The first pinion of a toy's drive sits on the 2.0 mm knurled shaft of a small brushed motor, which turns at up to 13,000 rpm and gives at most 1.8 mN m under its current limit. Measured from the motor's front face, the shaft is 9 mm long and a bearing boss 1.6 mm high surrounds it; the driven wheel, 36 teeth of module 0.5 with a profile shift of -0.3, lies 12.0 mm to the side between 2.6 and 5.1 mm. The motor is fitted from outside the gearbox with its pinion already on, through an 8 mm hole, and 100,000 are needed a year.

At 12.0 mm centres, a 36-tooth wheel of module 0.5 leaves 12 teeth for the pinion. Its profile shift of +0.3 matches the wheel's -0.3 and avoids undercut roots. The tips then measure 7.3 mm across, so the pinion passes the 8 mm hole.

The tooth force is only 1.8 / 3 = 0.6 N, so noise and cost decide the material: moulded acetal runs quietly against a plastic wheel. The bore is 1.94 mm, a press fit of 0.06 on the knurled shaft. That strains the bore by 3%, which acetal stands, and no screw or glue is needed.

A length of 4 mm covers the wheel's 2.5 mm with margin at both ends, and gives the press fit more grip. One end of the bore has a 0.3 mm chamfer to start it on the shaft.

CAD program (build123d, mm):

```python
"""Motor pinion. Its chamfered end lies on z = 0 and faces the motor, 2.1 mm from the motor's front face; z points away from the motor."""

import math
from build123d import *

LEAD_IN = 0.3
SIDES = (-1, 1)  # the two flanks of a tooth
MODULE = 0.5
PINION_TEETH = 12
SHIFT = 0.3
BACKLASH = 0.06  # off each tooth
MOTOR_SHAFT = 2
PINION_L = 4


def polar(r, degrees, centre=(0, 0)):
    return centre[0] + r * math.cos(math.radians(degrees)), centre[1] + r * math.sin(math.radians(degrees))


def lead_in(x, y, z, d, way, size=LEAD_IN):
    """The chamfer at a hole's mouth, in a face that looks up (way 1) or down (-1)."""
    return Solid.make_cone(d / 2 + size, d / 2 - 0.1, size + 0.1, Plane((x, y, z), z_dir=(0, 0, -way)))


def teeth(module, count, shift=0.0):
    """An involute gear's outline, 20 degrees, with a tooth on +x."""
    pressure, pitch = math.radians(20), module * count / 2
    base, root, tip = pitch * math.cos(pressure), pitch - module * (1.25 - shift), pitch + module * (1 + shift)
    thick = module * (math.pi / 2 + 2 * shift * math.tan(pressure)) - BACKLASH
    involute = lambda a: math.tan(a) - a
    half = lambda r: math.degrees(thick / 2 / pitch + involute(pressure) - involute(math.acos(min(base / r, 1))))
    start, edges = max(base, root), []
    for k in range(count):
        at = lambda r, way, k=k: Vector(*polar(r, k * 360 / count + way * half(r)))
        flanks = [Edge.make_three_point_arc(at(start, w), at((start + tip) / 2, w), at(tip, w)) for w in SIDES]
        feet = [Edge.make_line(at(root, w), at(start, w)) for w in SIDES if start > root]
        edges += [*flanks, *feet, Edge.make_line(at(tip, -1), at(tip, 1)), Edge.make_line(at(root, 1), at(root, -1, k + 1))]
    return Face(Wire(edges))


with BuildPart() as gear:
    extrude(teeth(MODULE, PINION_TEETH, SHIFT), PINION_L, dir=(0, 0, 1))
    Hole((MOTOR_SHAFT - 0.06) / 2)
    add(lead_in(0, 0, 0, MOTOR_SHAFT - 0.06, -1), mode=Mode.SUBTRACT)

result = gear.part
```
